An electric motor sits in a sealed steel hull with its flat side pressed to the wall. This piece cools the same patch of wall from outside.

- The wall is upright and flat. Four M6 studs stand on it, 108 mm apart lengthwise and 110 mm in height; each has a 7.5 mm flange at its foot and is 12 mm long.
- A moving track runs above and below, with its edge 48 mm out from the wall. Stay inside that.
- Offer the air at least five times the area of wall that the piece covers.
- It must work in still air at 40 °C, with the vehicle standing or crawling.
- Rain, mud and fording: water and dirt must run out by themselves.
- The nuts on the studs need room for a socket.
- 100 a year.

Still air moves only by its own warmth, so the fins stand upright with 10 mm gaps. Air rises through them, and mud and water fall out below.

The section is an extruded 6063 profile, sawn to 150 mm: a 4 mm base 160 mm wide, with fins 2 mm thick at 12 mm pitch. They reach 46 mm from the wall, 2 mm short of the track's edge. Twelve fins of 42 x 150 mm, counted on both faces, and the base give about 0.175 m². That is seven times the 0.024 m² of wall behind it.

Fourteen fins would fit, but the two in line with the studs are left out. This opens 22 mm wide channels for nuts and socket. The four holes are 8 mm, to clear the studs' flanges so that the base lies flat. Black anodising helps it radiate and resists corrosion.

The part in FreeCAD (millimetres):

```python
"""Heat sink. Bedded in thermal compound on the hull's side, opposite a motor."""

import FreeCAD as App
import Part
from FreeCAD import Vector

SIDES = (-1, 1)
SINK = (160, 46, 150)
SINK_BASE = 4
SINK_FINS, FIN_T, FIN_PITCH, SINK_STUDS = 14, 2, 12, (108, 110)  # upright fins, so that water and mud run out; two give way to the nuts


def corners_of(width, length):
    return [(a * width / 2, b * length / 2) for a in SIDES for b in SIDES]


SINK_HOLE = 8  # clears a weld stud's flange


def sink_outline():
    """Corners of the extruded section, with its base on y = 0."""
    half, height = SINK[0] / 2, SINK[1]
    fins = [x for x in ((k - (SINK_FINS - 1) / 2) * FIN_PITCH for k in range(SINK_FINS)) if abs(x) != SINK_STUDS[0] / 2]
    comb = [(x + s * FIN_T / 2, y) for x in fins for s, y in ((-1, SINK_BASE), (-1, height), (1, height), (1, SINK_BASE))]
    return [(half, 0), (half, SINK_BASE), *comb[::-1], (-half, SINK_BASE), (-half, 0)]


points = [Vector(x, y, -SINK[2] / 2) for x, y in sink_outline()]
section = Part.Face(Part.makePolygon(points + points[:1]))
part = section.extrude(Vector(0, 0, SINK[2]))

holes = [
    Part.makeCylinder(SINK_HOLE / 2, SINK_BASE + 2, Vector(x, -1, z), Vector(0, 1, 0))
    for x, z in corners_of(*SINK_STUDS)
]

result = part.cut(holes)
Part.show(result)
```
